A welding clamp has a tube that slides 7 mm inside a round nose, and this piece closes the hatch in the nose's side, keeps the tube from turning more than half a degree either way and holds a pivot dowel in. Measured from the clamp's axis, the flat seat is at 17 mm, the nose's surface at 22.5, the tube's surface at 12.47, its keyway's floor at 10.3 and the dowel's end at 12. The seat is a pocket of 48.2 x 20.2 mm with 3.5 mm corners and four M3 threads at ±20 along and ±6.5 across; the hatch in its middle is 32 x 9 mm with round ends. The keyway is 9 mm wide and stays open from 2 mm in front of the hatch's centre to 18 behind it, while the 8 mm dowel rests 9.5 mm in front. Only an air hose tugs at the tube, spatter flies about, and 300 are needed a year.

One plate can do all three jobs if its inner side is stepped. A boss of 31.92 x 8.92 mm fills the hatch and stands 4.3 mm high, so it ends at 12.7 mm from the axis: 0.23 off the tube and 0.7 off the dowel's end. Its rear half rises to 6.4 mm as a tongue, which reaches 1.9 mm into the keyway and stays 0.3 off the floor. The tongue is 15.92 mm long, which leaves 2 mm at each end of the travel.

Tongue and boss each have 0.04 mm of play to a side. At the tongue's end, 10.6 mm out, the 0.08 mm lets the tube turn by at most 0.43 degrees.

The flange is 48 x 20 x 3.5 mm and its middle lies 2 mm below the nose's surface, though the screw heads stand above it. I mill it from C45 and phosphate it. Tongue, boss and seat face are cut in one set-up, so that the tongue stands square to its seat.

CAD program (FreeCAD, mm):

```python
"""Key plate. z = 0 is the face that lies on the seat, 17 mm from the clamp's axis; z points toward the axis and x to the rear."""

import FreeCAD as App
import Part
from FreeCAD import Vector

CLEAR = {3: 3.4, 4: 4.5, 5: 5.5, 8: 8.5}
KEY_L = 48
KEY_W = 20
KEY_R = 3.5
KEY_SCREWS = [(x * 20, y * 6.5) for x in (-1, 1) for y in (-1, 1)]
KEY_T = 3.5
HATCH_L, HATCH_H = 32, 4.3  # the plate's boss fills the nose's hatch and keeps the pivot dowel in
TONGUE_L, TONGUE_W, TONGUE_H, TONGUE_PLAY = 16, 9, 6.4, 0.08  # on the boss's rear half
TONGUE_AT = (HATCH_L - TONGUE_L) / 2


def slot(length, width, height, x=0, z=0):
    """An upright block with round ends, its base centred on (x, 0, z)."""
    r = width / 2
    c = length / 2 - r
    wire = Part.Wire([
        Part.LineSegment(Vector(x - c, -r, z), Vector(x + c, -r, z)).toShape(),
        Part.Arc(Vector(x + c, -r, z), Vector(x + c + r, 0, z), Vector(x + c, r, z)).toShape(),
        Part.LineSegment(Vector(x + c, r, z), Vector(x - c, r, z)).toShape(),
        Part.Arc(Vector(x - c, r, z), Vector(x - c - r, 0, z), Vector(x - c, -r, z)).toShape(),
    ])
    return Part.Face(wire).extrude(Vector(0, 0, height))


plate = Part.makeBox(KEY_L, KEY_W, KEY_T, Vector(-KEY_L / 2, -KEY_W / 2, -KEY_T))
plate = plate.makeFillet(KEY_R, [e for e in plate.Edges if e.BoundBox.ZLength > KEY_T / 2])

boss = slot(HATCH_L - TONGUE_PLAY, TONGUE_W - TONGUE_PLAY, HATCH_H)
tongue = slot(TONGUE_L - TONGUE_PLAY, TONGUE_W - TONGUE_PLAY, TONGUE_H - HATCH_H, TONGUE_AT, HATCH_H)
plate = plate.fuse(boss).fuse(tongue).removeSplitter()

for x, y in KEY_SCREWS:
    plate = plate.cut(Part.makeCylinder(CLEAR[3] / 2, KEY_T, Vector(x, y, -KEY_T)))

result = plate
Part.show(result)
```
